A sliding aluminium channel carries a sprung ultrasonic probe along a pipe. This piece closes the channel's outer end and holds the pivot on which the probe holder rolls. Heights are from the channel's underside, depths from its end face.

- The channel is 42.9 mm wide and 20 mm high. Inside it is 31 mm wide between heights 6 and 17, and 39 mm wide below 6.
- Both side walls have a 3.4 mm hole, 4 mm deep in and 10.55 mm up.
- The roll axis runs along the pipe on the centreline, 9.95 mm below the underside. A shoulder screw with 5 mm of M4 thread forms it, put in from the channel's side; its shoulder must seat 6 mm inside the end face.
- Load on the pivot: 15 N down, 10 N sideways.
- The nearest pipe surface is 19.9 mm below the underside; keep 4 mm clear.
- Gel and dust outdoors. 60 a year.

The roll axis must stay true to the channel, so plug, cover and pivot leg are one piece, milled from 6061-T6 bar and anodised black. A separate bracket would add a joint between them.

A tongue 30.9 mm wide, 11 mm high and 8 mm long fills the upper part of the channel with 0.1 mm of play across its width. M3 threads in its flanks take a screw through each wall.

From the tongue a leg hangs down to the roll axis. It is 6 mm thick, which puts its inner face where the shoulder must seat and gives the M4 thread its full 5 mm. Its 8 mm width leaves 2 mm beside the thread. The loads are small, so the thread sets this size. Fillets of 5.5 mm join leg and tongue, and the rounded foot stays about 6 mm off the pipe.

The cover is 8 mm thick and as wide as the channel. It reaches 7.45 mm below the channel and so backs most of the leg. Its lower outer edge slopes, cut by the flank of a chamfer mill.

The part in CadQuery (millimetres):

```python
"""End cap. Origin: in the face that meets the slide (the sliding channel), on its centreline and 21.45 mm below its underside. x points out of the channel, z up."""

from math import cos, radians, sin, tan
import cadquery as cq

PITCH = {2.5: 0.45, 3: 0.5, 4: 0.7, 5: 0.8, 6: 1, 12: 1, 15: 1}  # M12 and M15 are fine threads
HOUSING_Z = 20
GUIDE_W = 43
LIP_H = 1.4
SLIDE_PLAY = 0.1
SLIDE_W = GUIDE_W - SLIDE_PLAY
SLIDE_H = 20
SLIDE_Z = HOUSING_Z + LIP_H + SLIDE_PLAY / 2
SLIDE_TOP = SLIDE_Z + SLIDE_H
MOUTH_H = 6
ROOM_W = 31
ROOM_H = 17
TONGUE_L, TONGUE_W, TONGUE_H, TONGUE_R = 8, ROOM_W - SLIDE_PLAY, ROOM_H - MOUTH_H, 1
TONGUE_TOP = SLIDE_Z + ROOM_H
TONGUE_SCREW_Z = 32
TONGUE_THREAD = 8
HANGER_L, HANGER_W, HANGER_R, HANGER_THREAD = 6, 8, 5.5, 6.5  # the tongue's leg, which carries the probe holder
CAP_T, CAP_Z, CAP_CHAMFER = 8, 14, (4, 4 / tan(radians(30)))
ROLL_Z = 11.5
ROLL_SCREW = dict(d=5, length=12, m=4, thread=5, head_d=8, head_h=3.5)
RIGHT = (1, 0, 0)


def bore(at, into, d, depth):
    return cq.Workplane(cq.Plane(origin=at, normal=into)).circle(d / 2).extrude(depth)


def core_depth(m, depth):
    """How deep the tap drill goes under a blind thread."""
    return depth + 2 * PITCH[m]


def blind_thread(at, into, m, depth):
    return bore(at, into, m, depth).union(bore(at, into, m - PITCH[m], core_depth(m, depth)))


def hanger():
    low = TONGUE_TOP - TONGUE_H
    side = HANGER_W / 2
    foot = side + HANGER_R
    mid_y = foot - HANGER_R * cos(radians(45))
    mid_z = low - HANGER_R + HANGER_R * sin(radians(45))
    return (
        cq.Workplane("YZ")
        .moveTo(-foot, low)
        .threePointArc((-mid_y, mid_z), (-side, low - HANGER_R))
        .lineTo(-side, ROLL_Z)
        .threePointArc((0, ROLL_Z - side), (side, ROLL_Z))
        .lineTo(side, low - HANGER_R)
        .threePointArc((mid_y, mid_z), (foot, low))
        .close()
        .extrude(-HANGER_L)
    )


def tongue():
    """It is screwed into the slide's end, and its leg hangs down for the roll axis."""
    return (
        cq.Workplane("YZ")
        .center(0, TONGUE_TOP - TONGUE_H / 2)
        .rect(TONGUE_W, TONGUE_H)
        .extrude(-TONGUE_L)
        .edges("|X")
        .fillet(TONGUE_R)
        .union(hanger())
    )


cap = (
    cq.Workplane("XZ")
    .polyline([
        (0, CAP_Z),
        (CAP_T - CAP_CHAMFER[0], CAP_Z),
        (CAP_T, CAP_Z + CAP_CHAMFER[1]),
        (CAP_T, SLIDE_TOP),
        (0, SLIDE_TOP),
    ])
    .close()
    .extrude(SLIDE_W / 2, both=True)
    .union(tongue())
)
for side in (-1, 1):
    cap = cap.cut(blind_thread((-TONGUE_L / 2, side * TONGUE_W / 2, TONGUE_SCREW_Z), (0, -side, 0), 3, TONGUE_THREAD))
cap = cap.cut(blind_thread((-HANGER_L, 0, ROLL_Z), RIGHT, ROLL_SCREW["m"], HANGER_THREAD))

result = cap
```
